- Gives a pinion shaft its second bearing, on the far side of a gear wheel from the swinging arm that holds the first.
- Datum: shaft axis; z = 0 on the face of the mounting plate, the arm's underside at z = 18.1.
- Bearing: a plain bush, 21 outside and 15 long, from z = -15 to 0.
- The wheel is 74 mm across its tips and fills z = 3 to 15.5.
- The arm has an ear at y = 39 to 53, 28 wide, with a 6.6 mm hole at y = 46 and two tight 4 mm dowels at x = ±8.5 beside it. The dowels stand out 10 mm.
- Everything below z = 0 passes a slot in the plate: 40 wide, and 59 long from the axis. The arm swings 4°, which shifts the piece by up to 5 mm in x and in y.
- The bush takes about 590 N in x at stall, either way.
- Both bushes must line up.
- 800 a year.

The piece must reach round a wheel and still keep a bush in line, so it is one solid bracket, milled from 6061 bar in two set-ups. The bush's seat and the dowel holes are reamed in the same one.

It is an L. A slab 15 mm thick, as long as the bush, lies under the wheel. A foot from y = 39 to 53 rises to the arm and passes the wheel's tips with 2 mm to spare. The width of 28 mm leaves 3.5 mm of wall round the bush, and 6 mm to each side of the slot, more than the swing needs.

The load acts 46 mm from the foot and tries to turn it. On dowels 17 mm apart that is 590 × 46 / 17 = 1,600 N each, or 127 MPa in a 4 mm pin, even without the screw's friction. Their holes here are 4.02, so the bracket slides on and off. One M6 thread, 14 deep, pulls it to the arm.

CAD program (CadQuery, mm):

```python
"""Outrigger."""

import cadquery as cq

ARM_Z = 18.1
NECK_BUSH_D, NECK_BUSH_L, OUTRIGGER_HALF, OUTRIGGER_FOOT = 21, 15, 14, (39, 53)  # the outrigger reaches round the wheel, and bears the shaft close to its pinion
DOWEL_D = 4
DOWEL_X = 8.5
DOWEL_FITS = (-0.02, 0.02)
PITCH = {6: 1}

OUTRIGGER_Y = sum(OUTRIGGER_FOOT) / 2
DOWELS = [(side * DOWEL_X, OUTRIGGER_Y) for side in (-1, 1)]
THREAD, THREAD_DEPTH = 6, 14

outrigger = (
    cq.Workplane("XY", origin=(0, 0, -NECK_BUSH_L))
    .moveTo(-OUTRIGGER_HALF, 0)
    .threePointArc((0, -OUTRIGGER_HALF), (OUTRIGGER_HALF, 0))
    .lineTo(OUTRIGGER_HALF, OUTRIGGER_FOOT[1])
    .lineTo(-OUTRIGGER_HALF, OUTRIGGER_FOOT[1])
    .close()
    .extrude(NECK_BUSH_L + ARM_Z)
    .edges("|Z")
    .edges(">Y")
    .fillet(3)
)

wheel_space = cq.Workplane("XY", origin=(-OUTRIGGER_HALF, -OUTRIGGER_HALF, 0)).box(
    2 * OUTRIGGER_HALF, OUTRIGGER_HALF + OUTRIGGER_FOOT[0], ARM_Z, centered=False
)

result = (
    outrigger.cut(wheel_space)
    .copyWorkplane(cq.Workplane("XY", origin=(0, 0, ARM_Z)))
    .pushPoints([(0, 0)])
    .hole(NECK_BUSH_D)
    .pushPoints(DOWELS)
    .hole(DOWEL_D + DOWEL_FITS[1])
    .pushPoints([(0, OUTRIGGER_Y)])
    .cboreHole(THREAD - PITCH[THREAD], THREAD, THREAD_DEPTH, depth=THREAD_DEPTH + 2 * PITCH[THREAD])
)
```
